A field robot's tool carriage runs 200 mm up and down on the two flanges of a folded steel mast, and one of these guides it at each edge, 160 a year. Measured from the mast's centreline, the painted flange is 4 mm thick and ends 131 mm out, with the mast's bend reaching to 109 mm; the carriage plate, 222 mm high and 150 mm to its edge, lies 3 mm behind the flange and has M6 bolts 141 mm out, at mid-height and 97 mm above and below, which also hold a steel strip over the guide's other face. A 60 kg tool overhanging to the rear presses each guide with about 450 N at its top and bottom ends, in dust and mud and without grease.

The guide must run dry on painted steel, so it is acetal, which needs no grease and takes up little water. It is a bar of 37 × 222 × 10 mm with a groove along one edge for the flange.

The groove is 4.8 mm wide, 0.8 mm more than the flange, for paint, dirt and an uneven fold. It is 19 mm deep. The flange enters 18 mm, and 1 mm remains at its edge, so the groove's floor also centres the carriage sideways. The bar starts 113 mm out, clear of the mast's bend.

The lips are only 2.6 mm thick. Carriage plate and steel strip back them on both sides, so they are squeezed and not bent. The full 222 mm height keeps the end forces low. Three 6.6 mm holes take the bolts, with 5.7 mm of plastic between them and the groove. The outline is cut from sheet, and the groove is milled with the bar on edge.

The part in build123d (millimetres):

```python
"""Slide. A plastic bar whose groove runs on the mast's flange."""

from build123d import *

CLEAR = {3: 3.4, 4: 4.5, 5: 5.5, 6: 6.6, 8: 9, 10: 11}  # clearance holes
CARRIAGE_SIZE = (300, 222)
SLIDE_W, SLIDE_T, GROOVE_W, GROOVE_DEPTH = 37, 10, 4.8, 19
SLIDE_BOLT_Y, SLIDE_BOLT_Z = 141, (-97, 0, 97)


def holes(diameter, *places):
    """Round holes in the current sketch."""
    with Locations(*places):
        Circle(diameter / 2, mode=Mode.SUBTRACT)


def slide_strip(thickness):
    """The outline that the slide shares with the steel strip over it; the bolts lie on the y axis and the mast toward -x."""
    with BuildSketch() as strip:
        with Locations((CARRIAGE_SIZE[0] / 2 - SLIDE_W / 2 - SLIDE_BOLT_Y, 0)):
            RectangleRounded(SLIDE_W, CARRIAGE_SIZE[1], 5)
        holes(CLEAR[6], *[(0, z) for z in SLIDE_BOLT_Z])
    extrude(strip.sketch, thickness / 2, both=True)


with BuildPart() as slide:
    slide_strip(SLIDE_T)
    with Locations((CARRIAGE_SIZE[0] / 2 - SLIDE_W - SLIDE_BOLT_Y, 0)):
        Box(2 * GROOVE_DEPTH, CARRIAGE_SIZE[1], GROOVE_W, mode=Mode.SUBTRACT)

result = slide.part
```
